- Outer body of a waiter robot from hip to neck, lifted over a fixed steel mast. It carries no tray load. 150 a year.
- Datum: floor under the axle; x forward.
- Stands on the skirt at z = 480, round a spigot 20 high: 356 long, 396 wide, centred at x = 5, with foam pads. The skirt is PA6 too, and is screwed to the steel base at z = 28.
- Neck: passes round a fixed 100 mm ring at x = −21, z = 1,258 to 1,272. The head, a 280 mm ball about z = 1,410, curves away above.
- Shoulders: 30 mm square bars, 40 over their rounded corners, leave at x = −14, y ±165, z = 1,133, with leads beside them.
- Back: a screen 216 x 146 at z = 1,070, M4 screws 202 x 132. Through its opening a hand works on plugs, and drivers reach screws at z = 1,133, y ±55 and ±85. A 22 mm stop button at z = 930.
- Front: a 9.7 mm microphone at z = 1,231; a tray edge at x = 142, z = 928.
- Damp, daily wiping.

A hollow figure nearly 800 mm tall, at 150 a year, suits rotational moulding: one closed PA6 body with a 4 mm wall, cut open at the bottom and painted.

Nylon grows by about 0.7 % in damp air, 5.5 mm over this height. So the torso is held only at its foot. The neck ends at z = 1,269 with a 102 mm hole, and rides up and down the ring.

The nylon skirt below grows by 3.2 mm as well, so the neck rises 8.7 mm in all, and the shoulders 7.7. If the neck ended at z = 1,273, the head would leave it only 6.6. Shoulder holes drawn level with the bars would come to touch their lower corners, and driver holes drawn level with the screws would no longer let a 5 mm key in straight. So the neck's end and these holes start 4 mm low. The foot stays at z = 480: lowering the whole body instead would break the overskirt's edge by 4 mm at the seam.

The neck now has 10.6 mm to rise, 1.9 more than it needs. The holes go from 4 mm under their mates to 3.7 above. They clear the bars by at least 2.5 mm, and a key, which may stand 5 mm off a driver hole's centre, goes in straight. A screw's 10 mm head may stand only 3 mm off it, so each shoulder screw passes its hole up to 1 mm out of line, and is brought level behind it. When dry, the neck leaves 3 mm of the ring in sight. When fully grown, its 4 mm lip starts at z = 1,273.7: it has left the ring, but still lies round the 100 mm plate on top of it, which ends at 1,276.

The waist is drawn in to pass behind the tray's edge, and the chest comes forward again above it. Bought parts need flat seats, so the back has sloped recesses with flat floors for screen and stop button, and the shoulders are cut flat at y ±165 with 51 mm holes for bars and leads.

Behind the screen are a 102 mm hole for a hand and four 16 mm holes for drivers to the shoulder screws. The screen covers them all. Its own M4 screws go into rivet nuts.

CAD program (build123d, mm):

```python
"""Torso."""

import functools
import math
from bisect import bisect
from itertools import accumulate
from build123d import *

BODY_WALL = 4
POCKET_DRAFT = 45
POCKET_ROUND = 10
SEAM_Z = 480
SKIRT_ROWS = [(16, -204, 0, 204, 209, 2, 2, 0), (55, -234, 0, 234, 252, 2, 2, 0), (125, -258, 0, 258, 277, 2, 2, 0), (200, -264, 0, 265, 284, 2, 2, 0),
              (290, -248, 0, 253, 269, 2, 2, 0), (380, -220, 0, 228, 241, 2, 2, 0), (480, -193, 0, 203, 213, 2, 2, 0), (580, -174, 0, 186, 195, 2, 2, 0)]
TORSO_ROWS = [(400, -209, 0, 218, 230, 2, 2, 0), (480, -188, 0, 198, 208, 2, 2, 0), (560, -176, 0, 188, 196, 2, 2, 0), (660, -155, -3, 162, 176, 2, 2, 0),
              (760, -132, -7, 132, 149, 2.1, 2.1, 0), (830, -124, -10, 118, 141, 2.2, 2.45, 0), (910, -126, -13, 123, 150, 2.5, 2.85, 4),  # 12 clear of the tray's rim
              (990, -134, -14, 134, 160, 2.9, 2.7, 14), (1050, -140, -14, 156, 169, 3.2, 2.3, 36), (1100, -144, -14, 156, 175, 3.6, 2.3, 42),
              (1150, -147, -14, 132, 175, 4, 2.4, 22), (1187, -138, -14, 100, 174, 4, 2.1, 4), (1203, -122, -16, 80, 148, 3.4, 1.9, 0),
              (1216, -102, -19, 60, 100, 2.4, 2, 0), (1226, -89, -21, 44, 67, 2, 2, 0), (1245, -87, -21, 42, 65, 2, 2, 0), (1285, -84, -21, 40, 62, 2, 2, 0),
              (1330, -83, -21, 39, 61, 2, 2, 0)]
HIP_Y, HIP_EDGE = 200, [(135, -42), (104, -11), (78, 11), (35, 35), (-20, 42), (-70, 33), (-110, 10), (-140, -28), (-165, -90)]
HEAD_X = -21
NECK_Z = 1276
NECK_TOP = 55
NECK_ROUND = 10
LOW_START = 4  # nylon grows with damp and heat: neck, shoulder holes and driver holes start low, and rise by 8 to 9
TORSO_TOP = NECK_Z - 3 - LOW_START  # the neck slides on its ring and the plate above, 10 up and 7 down
SHOULDER_X, SHOULDER_Y, SHOULDER_Z = -14, 165, 1133
SHOULDER_HOLE_Z = SHOULDER_Z - LOW_START
BOW_X = -22.4
SHOULDER_HOLE = 51
HAND_HOLE = 102
DRIVER_WAY = 16
SCREEN_W = 216
SCREEN_H = 146
SCREEN_SCREWS = (202, 132)
STOP_SEAT, STOP_HOLE = 50, 22.3  # IEC 60947-5-1 panel hole
MIC_D = 9.7
RIVET_NUT = {4: (6, 8), 5: (7, 9)}
YOKE_SCREWS = (55, 85)
NECK_PLATE_D = 100
NECK_HOLE = NECK_PLATE_D + 2
SIDES = (-1, 1)  # its right, its left


def fair(rows, steps=24):
    """Rows in fine steps along the cubic B-spline that the given rows steer."""
    rows = [[2 * a - b for a, b in zip(rows[0], rows[1])], *rows, [2 * a - b for a, b in zip(rows[-1], rows[-2])]]
    weights = [((1 - t) ** 3, 3 * t ** 3 - 6 * t * t + 4, -3 * t ** 3 + 3 * t * t + 3 * t + 1, t ** 3) for t in (k / steps for k in range(steps))]
    return [[sum(w * v for w, v in zip(four, column)) / 6 for column in zip(*rows[k:k + 4])] for k in range(len(rows) - 3) for four in weights] + [rows[-2]]


def on_row(row, turn):
    """The point of a row's outline at that angle from the front."""
    z, back, mid, front, half, full_back, full_front, bust = row
    c, s = math.cos(turn), math.sin(turn)
    full, depth = (full_front, front - mid) if c > 0 else (full_back, mid - back)
    r = (abs(c) ** full + abs(s) ** full) ** (-1 / full)
    y = half * r * s
    swell = bust * max(c, 0) ** 2 * math.exp(-(y / 125) ** 4) * (1 - 0.45 * math.exp(-(y / 62) ** 2))
    return Vector(mid + depth * r * c + swell, y, z)


@functools.cache
def lofted(rows, wall, span, levels, around):
    fine, lines = fair(rows), []
    for turn in (math.radians(135 + 360 * k / around) for k in range(around)):
        line = [on_row(row, turn) for row in fine]
        if wall:
            across = [on_row(row, turn + 0.01) - on_row(row, turn - 0.01) for row in fine]
            along = [line[min(k + 1, len(line) - 1)] - line[max(k - 1, 0)] for k in range(len(line))]
            line = [p - a.cross(b).normalized() * wall for p, a, b in zip(line, across, along)]
        lines.append([tuple(p) for p in line])

    def cut(z):
        spots = [(line, min(max(bisect(line, z, key=lambda p: p[2]), 1), len(line) - 1)) for line in lines]
        return [tuple(a + (b - a) * (z - line[k - 1][2]) / (line[k][2] - line[k - 1][2]) for a, b in zip(line[k - 1], line[k])) for line, k in spots]

    heights = [span[0] + (span[1] - span[0]) * k / 800 for k in range(801)]
    cuts = [cut(z) for z in heights]
    run = [0, *accumulate(max(math.dist(p, q) for p, q in zip(a, b)) for a, b in zip(cuts, cuts[1:]))]
    picks = [min(bisect(run, run[-1] * k / levels), 800) if k else 0 for k in range(levels + 1)]
    return Solid.make_loft([Wire([Edge.make_spline(cuts[k], periodic=True, parameters=list(range(around + 1)))]) for k in picks])


def skin(rows, wall, span, levels=16, around=32):
    """A smooth solid along Z over span, lying wall inside the surface of the rows."""
    return lofted(tuple(rows), wall, span, levels, around)


def beyond(plane, size=3000):
    """All that lies on the side of a plane to which it points."""
    return plane * Pos(-size / 2, -size / 2) * Solid.make_box(size, size, size)


def shelled(outer, room):
    """The wall between a body and its room, which are cut level underneath."""
    outside, inside = outer.faces().sort_by(Axis.Z), room.faces().sort_by(Axis.Z)
    return Solid(Shell([*outside[1:], *inside[1:], Face(outside[0].outer_wire(), [inside[0].outer_wire()])]))


def under_edge(points, plane, wall, reach):
    """All that lies more than wall below an edge, which is drawn on a plane from front to back."""
    edge = Edge.make_spline(points)
    line = [edge @ (k / 24) + (edge % (k / 24)).cross(Vector(0, 0, -1)) * wall for k in range(25)]
    low = min(p.Y for p in line) - reach
    with BuildPart() as room:
        with BuildSketch(plane):
            with BuildLine():
                top = Spline(line)
                Polyline(top @ 1, (line[-1].X, low), (line[0].X, low), top @ 0)
            make_face()
        extrude(amount=reach, both=True)
    return room.part


def pocket(plane, width, height, corner, wall, draft=POCKET_DRAFT, blend=0, reach=45):
    """A recess on a plane with a flat bottom of that size, grown by wall."""
    slope = math.radians(draft)
    grow = blend * math.tan(math.pi / 4 - slope / 2) + wall / math.cos(slope) + reach * math.tan(slope)
    with BuildPart() as recess:
        with BuildSketch(plane.offset(reach)):
            RectangleRounded(width + 2 * grow, height + 2 * grow, corner + grow)
        extrude(amount=-reach - wall, taper=draft)
        if wall or blend:
            fillet(recess.faces().sort_by(Axis(plane.origin, plane.z_dir))[0].edges(), blend + wall * (1 if blend else 1.25))
    return recess.part


def facing(x, z, lean, way=1):
    """A plane on the centre line that faces forward (way 1) or back (-1) and leans up by lean; its y points up."""
    return Plane((x, 0, z), x_dir=(0, way, 0), z_dir=(way * math.cos(math.radians(lean)), 0, math.sin(math.radians(lean))))


MIC_PLANE = facing(44.5, 1231, 20)  # low on the neck's front
SCREEN_PLANE = facing(-119, 1070, 0, -1)
STOP_PLANE = facing(-120, 930, -4, -1)


@functools.cache
def torso_body(wall, low=SEAM_Z):
    """Upper skirt, chest and neck as a solid from low up, wall inside their skin."""
    with BuildPart() as body:
        add(skin(TORSO_ROWS, wall, (SEAM_Z - 20, NECK_Z + 44), 66, 48))
        split(bisect_by=Plane.XY.offset(TORSO_TOP - wall), keep=Keep.BOTTOM)
        hip = skin(SKIRT_ROWS, wall, (SEAM_Z - 15, 560), 6) & under_edge(HIP_EDGE, Plane((0, -HIP_Y, SEAM_Z), (1, 0, 0), (0, -1, -1)), wall, 160)
        add(hip)  # the overskirt rises over each hip; its edge slants there
        mirror(hip, about=Plane.XZ)
        split(bisect_by=Plane.XY.offset(low))
        with BuildSketch(Plane((BOW_X, 0, TORSO_TOP - NECK_ROUND), (1, 0, 0), (0, -1, 0))):  # the neck's top edge is rounded
            with Locations((NECK_TOP, 0)):
                Rectangle(2 * NECK_ROUND, 2 * NECK_ROUND, align=Align.MIN)
                Circle(NECK_ROUND - wall + 0.1, mode=Mode.SUBTRACT)
        revolve(axis=Axis((BOW_X, 0, 0), (0, 0, 1)), mode=Mode.SUBTRACT)
        for side in (1, -1):
            add(beyond(Plane((0, side * (SHOULDER_Y - wall), 0), z_dir=(0, side, 0))) & beyond(Plane.XY.offset(900)), mode=Mode.SUBTRACT)
        add(pocket(SCREEN_PLANE, SCREEN_W + 2, SCREEN_H + 2, 11, wall, blend=POCKET_ROUND), mode=Mode.SUBTRACT)
        add(pocket(STOP_PLANE, STOP_SEAT, STOP_SEAT, 20, wall, blend=POCKET_ROUND), mode=Mode.SUBTRACT)
    return body.part


def grid(x, y):
    """The corners of a centred rectangle."""
    return [(i * x / 2, j * y / 2) for i in SIDES for j in SIDES]


def sideways(side, x, y, z):
    """A plane y from the centre line that faces outward on that side; its y points up."""
    return Plane((x, side * y, z), x_dir=(-side, 0, 0), z_dir=(0, side, 0))


def holes(plane, spots, d, depth, above=2):
    """Drilled holes down from a plane, to subtract."""
    return [plane * Pos(x, y, -depth) * Solid.make_cylinder(d / 2, depth + above) for x, y in spots]


def countersunk(plane, spots, d, head, depth):
    """Holes with a 90 degree countersink down from a plane, to subtract."""
    outline = Wire.make_polygon([(0, 0, 1), (head / 2 + 1, 0, 1), (d / 2, 0, (d - head) / 2), (d / 2, 0, -depth), (0, 0, -depth)])
    return [plane * Pos(x, y) * Solid.revolve(Face(outline), 360, Axis.Z) for x, y in spots]


DRIVER_WAYS = [(side * y, SHOULDER_HOLE_Z - SCREEN_PLANE.origin.Z) for side in SIDES for y in YOKE_SCREWS]  # to the shoulder screws

with BuildPart() as torso:
    add(shelled(torso_body(0), torso_body(BODY_WALL)))
    add(countersunk(SCREEN_PLANE, grid(*SCREEN_SCREWS), *RIVET_NUT[4], 6) + holes(SCREEN_PLANE, [(0, 0)], HAND_HOLE, 6) + holes(SCREEN_PLANE, DRIVER_WAYS, DRIVER_WAY, 6)
        + holes(STOP_PLANE, [(0, 0)], STOP_HOLE, 6) + holes(Plane.XY.offset(TORSO_TOP), [(HEAD_X, 0)], NECK_HOLE, 6) + holes(MIC_PLANE, [(0, 0)], MIC_D + 0.1, 6)
        + [h for side in SIDES for h in holes(sideways(side, SHOULDER_X, SHOULDER_Y, SHOULDER_HOLE_Z), [(0, 0)], SHOULDER_HOLE, 6)], mode=Mode.SUBTRACT)

result = torso.part
```
